One solid shaft drives both rear wheels of a 0.9 kg indoor toy car. One is needed a year. All places are measured outward from its middle, in mm.

- Bearings: 4.1 bores, at 29.2 to 37 and 60.7 to 68.7 on each side.
- Gear: on the left only, 4.05 bore, with a 1.5 cross hole through its hub at 26.
- Wheels: nylon hubs with 4.05 bores, from 69 to 79 on each side. A slot in each hub's inner face takes a 1.5 x 8 cross pin at 70. A washer and an M3 lock nut sit in a cup outside 79; nothing may pass 88.
- The nuts must not squeeze the nylon.
- Torque: 0.21 N·m when the motor stalls.
- Worst knock: 30 N sideways on the tread of one 86 mm tyre.

The knock decides the steel. It bends the axle with 30 N x 43 mm = 1290 N·mm just where the wheel's pin hole weakens it. A 4 mm bar with a 1.5 mm hole has a section modulus of about 2.8 mm³ there, so the stress is 460 MPa. Free-cutting steel would stay bent. Bar of 42CrMo4, bought quenched and tempered, holds with a margin and needs no heat treatment after turning.

The 4 mm diameter runs through from shoulder to shoulder, so gear and bearings slide on from either end. Three cross holes take spring pins, at 26 for the gear and at 70 on each side for the wheels.

The shoulders stand at 79.2 mm, 0.2 mm proud of the hubs. The washer therefore tightens on steel and leaves the nylon loose. Outside them come a 1.2 mm relief and the M3 thread, and the axle ends at 84.5 mm. It is 169 mm long and blackened.

CAD program (CadQuery, mm):

```python
"""Rear axle."""

import cadquery as cq

WHEEL_X = 70
HUB_OUT = 9
HUB_END = 14.5
HUB_PLAY = 0.2  # each shoulder stands this far proud of its hub, so that the nut tightens on steel
NUT_D = 3
RELIEF_D = 2.3
RELIEF_L = 1.2
CROSS_PIN_D = 1.5
CROSS_PIN_AT = 9
AXLE_GEAR_X = 17
AXLE_D = 4
AXLE_SHOULDER = WHEEL_X + HUB_OUT + HUB_PLAY


def threaded_end(d, shoulder, end):
    """Half section of an axle's end, as radius and z: shoulder, relief and the thread for a wheel nut."""
    r, relief = NUT_D / 2, RELIEF_D / 2
    return [(d / 2, shoulder - 0.1), (d / 2 - 0.1, shoulder), (relief, shoulder), (relief, shoulder + RELIEF_L), (r, shoulder + RELIEF_L), (r, end - 0.35), (r - 0.35, end), (0, end)]


def cross_pins():
    """Along the rear axle: the gear's pin, then each wheel's."""
    return [AXLE_GEAR_X + CROSS_PIN_AT, WHEEL_X, -WHEEL_X]


half = threaded_end(AXLE_D, AXLE_SHOULDER, WHEEL_X + HUB_END)
axle = (
    cq.Workplane("XZ")
    .polyline(half + [(r, -z) for r, z in half[::-1]])
    .close()
    .revolve(360, (0, 0, 0), (0, 1, 0))
)
pin_holes = (
    cq.Workplane("XZ")
    .pushPoints([(0, z) for z in cross_pins()])
    .circle(CROSS_PIN_D / 2)
    .extrude(AXLE_D, both=True)
)

result = axle.cut(pin_holes)
```
